Background: this tube is the forearm of a robot that carries 5 kg and should repeat within 0.1 mm. Power and data wires run inside it.

- Distance between the neighbours' shoulders: 277.6 mm. Both neighbours are 74.4 mm across, and the outside should run through flush.
- Elbow end: a spigot 64.95 mm in diameter and 20 mm long, bonded in, with twelve radial M4 threads 7 mm from the shoulder.
- Wrist end: a sleeve 66.96 mm in diameter enters by 20 mm, with eight radial M3 threads 3.8 mm from the shoulder.
- At each end a 3 mm pin, 3.5 mm from the shoulder and standing 2.2 mm proud, sets the angle. The screws are evenly spaced, with the pin midway between two. Both pins lie on one line along the tube.
- Rubber bands 1 mm thick cover the screws, 14 mm wide at the elbow and 7.6 mm at the wrist.
- Peak bending moment 150 N m at the elbow end. The payload hangs 142 mm beyond the wrist end.

Stiffness comes first, and the given outside diameter provides most of it. With a 64 mm bore the wall is 5.2 mm. Under 5 kg the tube bends about 0.013 mm at its far end, force and moment together, a small part of the 0.1 mm.

Drawn 6061 tube is already close to this shape. It is turned to size, bored 21 mm deep at each end for the spigots, then cross-drilled and slotted.

The wall is thinnest under the bands: 3.7 mm at the elbow and 2.7 mm at the wrist, where the moment is smaller. Countersinks let the screw heads lie under the rubber. With them taken out, 150 N m gives about 20 MPa at the elbow end, far below what 6061-T6 bears.

The pin slots are 3.05 mm wide and flare at the mouth. The pin finds its way in, then holds the angle with 0.05 mm of play.

The model, in build123d:

```python
"""Forearm tube. The elbow's shoulder lies on z = 0 and the wrist's on z = 277.6; both pin slots face +X."""

from collections import namedtuple
from build123d import *

FOREARM = 392.3
EDGE = 0.3  # lead-in on a turned edge, unless its corner gives another
SLIP = 0.02  # a side, off a spigot
PRESS = 0.01  # a side, on a pressed shaft
BOND = 0.025  # a side, for adhesive
SEAM_GAP = 1  # between two links
PITCH = {2: 0.4, 2.5: 0.45, 3: 0.5, 4: 0.7, 5: 0.8, 6: 1, 8: 1, 9: 0.5, 12: 1}  # M8, M9 and M12 are fine threads
CLEARANCE = {2: 2.4, 2.5: 2.9, 3: 3.4, 4: 4.5, 5: 5.5, 6: 6.6}
BAND_WALL = 1
KEY_PIN = (3, 8)
KEY_DEPTH = 3.5
KEY_PLAY = 0.05
LIP_SKIM = 0.4
STAR_THICK = 1.5
DISC_SPRINGS = 3
LINING = 0.5
PRESSURE_WASHER = 0.8
SEAT_WALL = 1
NUT_PITCH = 0.5
CODE_HUB = (1.2, 1.5)
CODE_TRACK = 4.5
ENCODER_GAP = 2.9
STANDOFF = 12
PIN_AXIS = 3
PIN_STROKE = 3
PLATE_SHOULDER = 1
SEAL_WEB = 0.8
CARRIER_GAP = 1.5


class Seam:
    """Sizes of the socket and spigot between two links."""

    def __init__(self, **sizes):
        vars(self).update(sizes)
        self.band_r = self.branch_r - BAND_WALL
        self.spigot_r = self.socket_r - self.slip


class Joint(Seam):
    """Sizes of a joint module, of which this tube uses only the seam and the length of the side branch."""

    def __init__(self, **sizes):
        super().__init__(**sizes)
        self.lip_r = self.r - LIP_SKIM
        self.next_face = -self.nose - SEAM_GAP
        self.flange_back = -self.nose + EDGE
        self.roller_top = self.roller_z + self.roller[2]
        self.spline_z = self.cup_z + self.cup_length
        self.spline_top = self.spline_z + self.spline_width
        self.case_r = self.spline_r + self.case_wall
        self.plate_r = self.spline_r + PLATE_SHOULDER
        self.seal_z = self.spline_top + 0.5
        self.front_z = self.seal_z + self.seal[2] + SEAL_WEB
        self.rear_top = self.rear_z + self.ball[2]
        self.carrier_top = self.spline_z - CARRIER_GAP
        self.shaft_end = self.carrier_top - self.inner_seal[2] - 1
        self.nut_top = self.cup_z + self.boss + self.nut
        self.star_z = self.plate_top + PIN_AXIS - STAR_THICK / 2
        self.washer_z = self.star_z - LINING - PRESSURE_WASHER
        self.slot_z = self.washer_z - 0.3
        self.spring_z = self.washer_z - DISC_SPRINGS * self.disc_spring[2]
        self.hub_z = self.star_z + STAR_THICK + LINING
        self.shaft_r = self.ball[0] / 2
        self.seat_r = self.shaft_r + SEAT_WALL
        self.cam_r = self.shaft_r - 0.5
        self.star_r = self.hub_r + PIN_STROKE
        self.solenoid_r = self.star_r + 2
        self.board_z = self.plate_top + STANDOFF
        self.encoder_top = self.board_z - ENCODER_GAP
        self.code_z = self.encoder_top - CODE_HUB[0]
        self.code_seat_r = self.tube_r - 0.3
        self.disc_r = self.code_r + 1 + CODE_TRACK
        self.tube_top = self.encoder_top + CODE_HUB[1]
        self.shaft_top = self.code_z - 0.5
        self.thread_z = self.hub_z - 2 * NUT_PITCH
        self.lead_r = (self.gap_r + self.spline_r) / 2 - 1


SMALL = Joint(
    name="Small", rated=7.8, peak=28, r=37.5, nose=46, branch_r=37.2, branch=47.7, blend=2.5,
    seam=22, slant=28, top=54, tilt=5, crown=12, cap_wall=2.1, bead=0.5,
    bore_r=34, ledge_z=-27.5, ledge=7.5, way_r=32,  # inside of the casting
    socket_r=33.5, socket=7.6, slip=SLIP, rim_r=28, seam_screw=(3, 8), seam_n=8,  # seam to the next link
    roller=(30, 55, 10), rollers=(42.1, 3.8), roller_z=-39.5, clamp=2.5, clamp_r=31, clamp_screw=(3, 20), clamp_n=8,  # output bearing
    web_z=-50, output_r=8.5, output_screw=(3, 30), output_n=8, nut=5, dowel=(2, 20), dowel_r=9.7,  # output
    cup_z=-27.5, cup_length=18.5, cup_r=17.7, boss_r=11.5, boss=3, boss_bore_r=5.5,  # size 14 strain wave set
    spline_r=25, spline_width=6, spline_pitch_r=22, spline_screw=(3, 14), spline_n=6, web=3.5, case_wall=3,
    ball=(15, 24, 5), ball_split=17.9, rear_z=20.4, seal=(15, 21, 3), inner_seal=(13, 19, 3), cam_press=0.014,  # motor shaft
    wave_spring=(23.7, 20.5, 0.3), wave_free=2.2, wave_fitted=1.2, preload=35,  # behind its rear bearing
    stack_z=9.5, stack=8, winding=4, stator_rim=1.2, gap_r=17.5, rotor_bore_r=13,  # motor
    tube_r=5, tube_bore_r=4, shaft_bore_r=5.5,  # cable tube
    hub_r=12, disc_spring=(0.32, 0.72, 0.42), brake_force=42, code_r=10.5, code_press=PRESS,  # brake and encoders
    grip_r=4, power_at=(0.8, -1.1), bus_at=(0.3, 1.7), power_bore=2, tie_angle=12, tie_z=19.5,  # wire grip and tie mounts
    plate_z=22, plate_top=28.5, lead_hole=7, standoff_r=22, board_r=32.5, notch_r=24)
ROOT = Seam(name="Forearm", branch_r=SMALL.branch_r, socket_r=32.5, socket=14, slip=BOND, rim_r=26.5, seam_screw=(4, 10), seam_n=12)
FOREARM_BORE_R, FOREARM_SPIGOT = 32, 20
ELBOW_REACH = 67  # from the elbow joint's axis to this tube
Z = Vector(0, 0, 1)
FOREARM_TUBE = FOREARM - ELBOW_REACH - SMALL.branch
Holes = namedtuple("Holes", "places d depth thread sink counter reamed point", defaults=(0, 0, None, False, 0))


def radial(r, count, z, start=None):
    start = 180 / count if start is None else start
    return [Rot(Z=start + 360 * k / count) * Pos(r, 0, z) * Rot(Y=90) for k in range(count)]


def within(frames, places):
    return [outer * place for outer in frames for place in places]


def broken(points, edge=EDGE):
    """An anticlockwise (r, z) outline with a lead-in on each square outside corner; a third number gives that corner's own."""
    out = []
    for before, corner, after in zip(points[-1:] + points, points, points[1:] + points[:1]):
        here = Vector(corner[:2])
        back, on = Vector(before[:2]) - here, Vector(after[:2]) - here
        size = min(corner[2] if len(corner) > 2 else edge, 0.4 * back.length, 0.4 * on.length)
        if corner[0] > 0 and size > 0.05 and on.normalized().cross(back.normalized()).Z > 0.99:
            out += [here + back.normalized() * size, here + on.normalized() * size]
        else:
            out.append(here)
    return [(round(p.X, 4), round(p.Y, 4)) for p in out]


def half_section(outline):
    return Face(Wire.make_polygon([(r, 0, z) for r, z in outline]))


def drill(*patterns):
    """Cuts hole patterns into the part that is being built."""
    for holes in patterns:
        r = holes.d / 2
        wall = [(r, -holes.depth)]
        if 0 < holes.thread < holes.depth:
            core = r - PITCH[holes.d] / 2
            wall = [(core, -holes.depth), (core, -holes.thread), (r, -holes.thread)]
        if holes.sink:
            wall += [(r, r - holes.sink / 2), (holes.sink / 2 + 0.95, 0.95)]
        if holes.counter:
            wall += [(r, -holes.counter[1]), (holes.counter[0] / 2, -holes.counter[1])]
        cutter = Solid.revolve(half_section([(0, -holes.depth - holes.point), *wall, (wall[-1][0], 1), (0, 1)]), 360, Axis.Z)
        add([place * cutter for place in holes.places], mode=Mode.SUBTRACT)


def socket_holes(j, *frames):
    d = j.seam_screw[0]
    return Holes(within(frames, radial(j.band_r, j.seam_n, -j.socket / 2)), CLEARANCE[d], j.band_r - j.socket_r + 0.5, sink=2.24 * d + 0.5)


def key_place(r):
    return radial(r, 1, -KEY_DEPTH, 0)[0]


def key_slot_wall():
    """Seen from outside, with x into the socket; it flares at the mouth."""
    half, mouth_x, end = (KEY_PIN[0] + KEY_PLAY) / 2, -KEY_DEPTH, 0.5
    flare, throat, root = ([Vector(x, side * y) for side in (-1, 1)] for x, y in ((mouth_x - 1.5, half + 2), (mouth_x + 0.5, half), (end, half)))
    return Wire([Edge.make_line(flare[0], throat[0]), Edge.make_line(throat[0], root[0]), Edge.make_three_point_arc(root[0], (end + half, 0), root[1]),
                 Edge.make_line(root[1], throat[1]), Edge.make_line(throat[1], flare[1])])


def cut_key_slot(j, at):
    slot = Solid.extrude(Face(key_slot_wall().close()), Z * (j.branch_r - j.socket_r + 1))
    add(at * key_place(j.socket_r - 0.5) * slot, mode=Mode.SUBTRACT)


def tube_ends(length):
    """Frames at the two ends of a tube, with z toward its middle."""
    return [Pos(), Pos(0, 0, length) * Rot(X=180)]


def forearm_mouths():
    return [(j, end * Rot(X=180)) for j, end in zip((ROOT, SMALL), tube_ends(FOREARM_TUBE))]


def forearm_tube_outline():
    bored = FOREARM_SPIGOT + 1
    root, tip = ([(FOREARM_BORE_R, bored, 0), (j.socket_r, bored, 0), (j.socket_r, 0, 0.5), (j.band_r, 0, 0.1), (j.band_r, j.socket, 0), (j.branch_r, j.socket, 0)] for j in (ROOT, SMALL))
    return broken(root + [(r, FOREARM_TUBE - z, edge) for r, z, edge in reversed(tip)])


def forearm_tube_holes():
    return [socket_holes(j, at) for j, at in forearm_mouths()]


with BuildPart() as tube:
    revolve(half_section(forearm_tube_outline()), Axis.Z)
    drill(*forearm_tube_holes())
    for j, at in forearm_mouths():
        cut_key_slot(j, at)

result = tube.part
```
